This single-use open cell holds a liquid sample in a photometer's beam. Heights are from the floor of the holder's shaft, on which the cell stands.

- Shaft: 12.65 to 13 mm square, 30 mm deep. A full-width leaf spring on one wall beside the beam, at 20 mm, stands up to 1 mm in and pushes with 2 N.
- Beam: on the shaft's centreline, centred at 8.5 or 15 mm, up to 3 mm wide and 2 mm high.
- Liquid path: 10 mm, within 0.05 mm at both heights.
- 400 µL must cover the lower beam; 3,000 µL must stay 2 mm below the rim.
- Lid: at 50 mm.
- Faces in the beam must not touch the shaft.
- Users must see the beam direction.
- Transmission: 320 to 800 nm.
- Samples: buffers; isopropanol for 15 minutes.
- Load: 10 N down on the rim.
- Quantity: 5,000,000 a year, at a few cents.

Two demands pull against each other: 400 µL must cover the low beam, yet 3,000 µL must fit under the lid. A chamber 4.5 mm wide across the beam meets the first. Above 20.4 mm it opens through a funnel into a tube with a 10.5 mm mouth, which meets the second in a 45 mm height.

Acrylic without UV absorber passes 320 nm at low cost, and injection moulding suits millions of identical cells. The core has 0.05° of draft a side beside the beams, so the path stays within 0.01 mm of 10 mm; 0.5° would miss the limit.

Four webs, 1.1 mm thick, carry guide ribs out to the 12.5 mm outline without solid 4 mm sides. Their 1.5 mm bevels ride past the spring. The windows lie 0.15 mm behind the outline, and a raised arrow at the rim marks the beam direction. A recess under the floor keeps the gate scar off the shaft's floor.

CAD program (build123d, mm):

```python
"""Cuvette."""

from math import radians, tan
from build123d import *

SIDE = 12.5  # from the lead-ins to the rim: the slides draw sideways, so it takes no draft
HEIGHT = 45
CORNER_R = 0.3
DRAFT = 0.5  # degrees, on the core and along the slides
LOW_BEAM, HIGH_BEAM = 8.5, 15  # the standard beam heights that it is rated for
BEAM_Z = (LOW_BEAM + HIGH_BEAM) / 2
PATH = 10  # the standard cuvette's light path, at BEAM_Z; within 0.01 at both beams, and 0.05 at a beam height of 20
LAND_DRAFT = 0.05  # degrees, on the core's two lapped lands, which set the path
LAND_Z = (LOW_BEAM - 3, HIGH_BEAM + 3)  # below and above these the windows' inside takes the full draft
CHAMBER_W = 4.5  # at BEAM_Z
FLOOR_Z = 1.7
FUNNEL_Z, FUNNEL_H = 20.4, 4.5
MOUTH = 10.5
MOUTH_LEAD = (0.3, 0.5)  # lead-in for a pipette tip, width and depth
INSIDE_R = 0.3
STEM_W = 6.4  # at the base
SHOULDER_Z = 20.1  # where the funnel's underside starts
POCKET_R = 0.5
BASE_RECESS = 0.7  # takes the gate scar
GATE_D, GATE_H = 0.8, 0.4  # the scar, where the gate breaks at its neck
BASE_DRAFT = 15  # degrees, in the recess and on the gate scar
WINDOW_W, WINDOW_H = 4.5, 23
WINDOW_RECESS = 0.15
ARROW_W, ARROW_H = 5, 7
ARROW_RELIEF = 0.1
FLANK = 45  # degrees, round the windows and the arrow
PANEL_X, PANEL_H = 4.9, 21.7  # the panel's upper outer corner
PANEL_DEPTH, PANEL_R = 1, 0.3
WEB = 1.1
ROOT_R = 0.2
BEVEL = 1.5
LEAD_IN_Z = (0.5, 4)
SLOPE = tan(radians(DRAFT))
FOOT_X = SIDE / 2 - BEVEL
WEB_Y = SIDE / 2 - PANEL_DEPTH
FRONT = Plane.XZ.offset(SIDE / 2)


def drafted(width, at, z, angle=DRAFT):
    """The point (half width, z) on a drafted wall whose width is given at the height `at`."""
    return width / 2 + (z - at) * tan(radians(angle)), z


def sample_room():
    """All that the liquid can reach, up to the rim."""
    with BuildPart() as room:
        with BuildSketch(Plane.XZ):
            chamber = [drafted(CHAMBER_W, BEAM_Z, z) for z in (FLOOR_Z, FUNNEL_Z)]
            tube = [drafted(MOUTH, HEIGHT, z) for z in (FUNNEL_Z + FUNNEL_H, HEIGHT)]
            Polygon((0, FLOOR_Z), *chamber, *tube, (0, HEIGHT), align=None)
            mirror(about=Plane.YZ)
        extrude(amount=SIDE, both=True)
        with BuildSketch(Plane.YZ):
            low, high = [drafted(PATH, BEAM_Z, z, LAND_DRAFT) for z in LAND_Z]
            Polygon((0, 0), (low[0] - low[1] * SLOPE, 0), low, high, (MOUTH / 2, HEIGHT), (0, HEIGHT), align=None)
            mirror(about=Plane.YZ)
        extrude(amount=SIDE, both=True, mode=Mode.INTERSECT)
        mouth = room.edges().group_by(Axis.Z)[-1]
        land_ends = room.edges().filter_by(Axis.X).sort_by(Axis.Z)[2:-2]
        fillet(room.edges() - mouth - land_ends, INSIDE_R)
    return room.part


# All that lies beside the chamber and under the funnel, seen from the front
with BuildSketch() as arch:
    knee, shoulder = drafted(STEM_W, 0, SHOULDER_Z), (SIDE / 2, SHOULDER_Z + FUNNEL_H)
    Polygon(drafted(STEM_W, 0, -BEVEL), (SIDE / 2, -BEVEL), shoulder, knee, align=None)

# Dry pocket between two wings, open to the side and below
with BuildPart() as pocket:
    with BuildSketch(), Locations((STEM_W / 2, 0)):
        Trapezoid(2 * (WEB_Y - WEB), (SIDE - STEM_W) / 2, 90 - DRAFT, rotation=90, align=(Align.CENTER, Align.MAX))
    extrude(amount=HEIGHT)
    extrude(FRONT * arch.sketch, amount=-SIDE, mode=Mode.INTERSECT)
    front_wall = pocket.faces().sort_by(Axis.Y)[0]
    fillet(front_wall.edges().sort_by(Axis.X)[0], POCKET_R)

# Sunk panel: it follows the chamber and the funnel, and widens to its open lower end
with BuildPart() as panel:
    with BuildSketch(FRONT) as outline:
        add(arch.sketch)
        Trapezoid(2 * (PANEL_X + 2 * PANEL_H * SLOPE), 2 * PANEL_H, 90 - DRAFT, mode=Mode.INTERSECT)
        fillet(outline.vertices(), PANEL_R)
    extrude(amount=-PANEL_DEPTH)
    draft(panel.faces().sort_by(Axis.Y)[1:-1], FRONT, -DRAFT)
    fillet(panel.faces().sort_by(Axis.Y)[-1].edges(), ROOT_R)

with BuildPart() as cuvette:
    # The front right quarter, with its bevelled foot
    with BuildSketch(Plane.XZ):
        Polygon((0, 0), (FOOT_X, 0), (SIDE / 2, BEVEL), (SIDE / 2, HEIGHT), (0, HEIGHT), align=None)
    extrude(amount=SIDE / 2)

    # The guide rib curves back to its web, to lead into the holder
    with BuildSketch(Plane.YZ.offset(FOOT_X)):
        with BuildLine():
            end, start = (WEB_Y, LEAD_IN_Z[0]), (SIDE / 2, LEAD_IN_Z[1])
            TangentArc(start, end, tangent=(0, -1))
            Polyline(end, (WEB_Y, 0), (SIDE, 0), start)
        make_face()
        mirror(about=Plane.YZ)
    extrude(amount=SIDE, mode=Mode.SUBTRACT)
    side_wall = cuvette.faces().sort_by(Axis.X)[-1]
    fillet(side_wall.edges().sort_by(Axis.Y)[:2], CORNER_R)

    # Window, which runs out at the base
    with BuildSketch(FRONT.offset(-WINDOW_RECESS)):
        Rectangle(WINDOW_W, 2 * WINDOW_H)
    extrude(amount=2 * WINDOW_RECESS, taper=-FLANK, mode=Mode.SUBTRACT)

    # Core out the wing, complete the four quarters and hollow them
    add([pocket.part, panel.part], mode=Mode.SUBTRACT)
    mirror(about=Plane.YZ)
    mirror(about=Plane.XZ)
    add(sample_room(), mode=Mode.SUBTRACT)
    rim = cuvette.faces().sort_by(Axis.Z)[-1]
    chamfer(rim.inner_wires()[0].edges(), MOUTH_LEAD[0], MOUTH_LEAD[1], reference=rim)

    # Arrow, on the front only
    with BuildSketch(FRONT), Locations((0, HEIGHT)):
        Polygon((0, -ARROW_H), (ARROW_W, ARROW_H), (-ARROW_W, ARROW_H), align=None)
    extrude(amount=ARROW_RELIEF, taper=FLANK)
    split(bisect_by=Plane.XY.offset(HEIGHT), keep=Keep.BOTTOM)

    # Recess under the floor, with the gate scar in its middle
    with BuildSketch():
        Rectangle(CHAMBER_W, PATH)
    extrude(amount=BASE_RECESS, taper=BASE_DRAFT, mode=Mode.SUBTRACT)
    fillet(cuvette.edges(Select.LAST).group_by(Axis.Z)[-1], INSIDE_R)
    with BuildSketch(Plane.XY.offset(BASE_RECESS - GATE_H)):
        Circle(GATE_D / 2)
    extrude(amount=GATE_H, taper=-BASE_DRAFT)

result = cuvette.part
```
